We need 200,000 a year of the fixed core of a small outrunner motor. Heights are from the face it stands on, in mm.

Three M1.6 screws come from below on a 9 mm circle, at 0, 120 and 240 degrees. An insulating sleeve of 2.56 outside carries the wires through at radius 5, at 180 degrees. The seat in the arm takes 14.2 across.

Two flanged bearings, 5 x 2.5 with a 6.2 x 0.6 flange, carry the shaft. The lower one's flange face lies at z 0, the upper one's at 8.2. The stator has a 6.43 bore and stands from z 3.6 to 7.6. Its winding's lower ring is 7.6 inside and reaches down to z 2.85. Magnets spin 0.2 outside the stator, so it must run true to the bearings.

Peak torque is 7.7 mN m, at up to 11,700 rpm.

With an air gap of 0.2 mm, the stator's seat and the bearings' bore have to share one axis. I turn both in one chucking from aluminium 6061-T6, which also carries heat from the stator into the flange. The mounting face follows, then the holes.

One bore of 4.99 mm runs right through and grips both bearings by 0.01 mm. The lower flange sinks into a recess 0.6 mm deep, and the upper one rests on the tube's end at z 7.6. The tube is 6.4 mm outside, which leaves a 0.7 mm wall and a glue gap to the stator.

A 7.2 mm collar stops the stator at z 3.6 and still passes inside the winding's 7.6 mm ring. The flange is 14 mm across and 2.4 mm thick: 0.45 mm under the winding, and nearly seven turns of M1.6 thread. A 2.6 mm hole takes the sleeve.

CAD program (CadQuery, mm):

```python
"""Motor base."""

import math
import cadquery as cq

FLANGE_D, FLANGE_T, MOTOR_PCD, LEAD_HOLE_R, LEAD_HOLE_D = 14, 2.4, 9, 5, 2.6  # M1.6 on a 9 mm circle
TUBE_D, COLLAR_D = 6.4, 7.2
STATOR_LOW = 3.6
STATOR_TOP = 7.6
BEARING_D = 5
BEARING_FLANGE = 6.2
BEARING_FLANGE_T = 0.6
BEARING_SEAT, FLANGE_ROOM = BEARING_D - 0.01, BEARING_FLANGE + 0.2
EDGE = 0.3
LEAD_IN = 0.2
THREAD_D = 1.6


def polar(r, angle, x=0, y=0):
    return x + r * math.cos(math.radians(angle)), y + r * math.sin(math.radians(angle))


BASE_HOLES = [polar(MOTOR_PCD / 2, angle) for angle in (0, 120, 240)]

flange, collar, tube, seat = FLANGE_D / 2, COLLAR_D / 2, TUBE_D / 2, BEARING_SEAT / 2
base = (
    cq.Workplane("XZ")
    .polyline([(FLANGE_ROOM / 2, 0), (flange - EDGE, 0), (flange, EDGE), (flange, FLANGE_T), (collar, FLANGE_T), (collar, STATOR_LOW), (tube, STATOR_LOW),
               (tube, STATOR_TOP - LEAD_IN), (tube - LEAD_IN, STATOR_TOP), (seat + LEAD_IN, STATOR_TOP), (seat, STATOR_TOP - LEAD_IN),
               (seat, BEARING_FLANGE_T + LEAD_IN), (seat + LEAD_IN, BEARING_FLANGE_T), (FLANGE_ROOM / 2, BEARING_FLANGE_T)])
    .close()
    .revolve(360, (0, 0), (0, 1))
)
base = base.cut(cq.Workplane("XY").pushPoints(BASE_HOLES).circle(THREAD_D / 2).extrude(FLANGE_T))
base = base.cut(cq.Workplane("XY").center(-LEAD_HOLE_R, 0).circle(LEAD_HOLE_D / 2).extrude(FLANGE_T))

result = base
```
